Upper bearing for the crank spindle of a hand coffee mill, 50,000 a year.

All heights are from the outer face of the steel dome that carries it. The dome is 1.2 mm thick there, nearly flat for 17 mm across, with a 10.5 mm hole.

The spindle has a 7.0 mm ground journal from -6.3 to +4.45 mm at a medium setting; a thread of the same diameter follows above. The spindle can rise 2.5 mm and drop 1.5 mm, and the thread must never run in the bearing. A loose thrust bush, 10.6 mm outside and 7.2 mm bore, rests on top of your part at +3.8 mm and may turn there, carrying the spindle's weight and the pull of the beans.

Side load reaches 70 N when the mill jams. Turning is by hand, slow and dry apart from a little oil. The joint to the dome must be permanent and must not work loose.

Since the joint is permanent, the collar is its own rivet. Its 10.4 mm spigot drops through the dome and is swaged out to 12.5 mm underneath, against a 17.6 mm rim on top. That calls for soft steel: C10C, cold-headed from wire, with the bore finished by drilling, then blackened.

The bore is 7.1 mm, which gives the journal 0.1 mm of play. At its lowest, the journal ends 4.45 - 1.5 = 2.95 mm above the dome. I therefore open the top of the bore to 7.7 mm for a depth of 1 mm, so the bearing stops at 2.8 mm and the thread stays out.

What remains is 5 mm long and carries 70/(7 x 5) = 2 MPa, little for a slow hand-turned shaft.

The top face is 11.5 mm across and supports the bush out to its edge. The outside steps in above the rim with 0.8 mm radii.

The part in CadQuery (millimetres):

```python
"""Collar."""

import cadquery as cq

DOME_T = 1.2
SPINDLE_D = 7
BEARING_PLAY = 0.1
COLLAR_D = 17.6
COLLAR_RIM = 1
COLLAR_STEP_D = 15.2
COLLAR_TOP_D = 11.5
COLLAR_H = 3.8
COLLAR_R = 0.8
SPIGOT_D = 10.4
SWAGE_D = 12.5
SWAGE_H = 1
RECESS_D, RECESS_H = 7.7, 1  # in the collar's mouth: the thread stays out of the bearing at the coarsest setting


def collar_outline():
    """From the rim on the dome to the thrust face."""
    return [
        (COLLAR_D / 2, 0),
        (COLLAR_D / 2, COLLAR_RIM),
        (COLLAR_STEP_D / 2, 2 * COLLAR_RIM),
        (COLLAR_STEP_D / 2, COLLAR_H - COLLAR_R),
        (COLLAR_TOP_D / 2, COLLAR_H),
    ]


bore, under = (SPINDLE_D + BEARING_PLAY) / 2, -DOME_T - SWAGE_H
collar = (
    cq.Workplane("XZ")
    .polyline(
        collar_outline()
        + [
            (bore, COLLAR_H),
            (bore, under),
            (SWAGE_D / 2, under),
            (SWAGE_D / 2, -DOME_T),
            (SPIGOT_D / 2, -DOME_T),
            (SPIGOT_D / 2, 0),
        ]
    )
    .close()
    .revolve(360, (0, 0, 0), (0, 1, 0))
)

# the three round edges between the rim and the thrust face
collar = collar.edges(
    cq.selectors.BoxSelector((-1, -1, COLLAR_RIM / 2), (1, 1, COLLAR_H - COLLAR_R / 2))
).fillet(COLLAR_R)

collar = collar.faces(">Z").workplane(origin=(0, 0, COLLAR_H)).hole(RECESS_D, RECESS_H)

result = collar
```
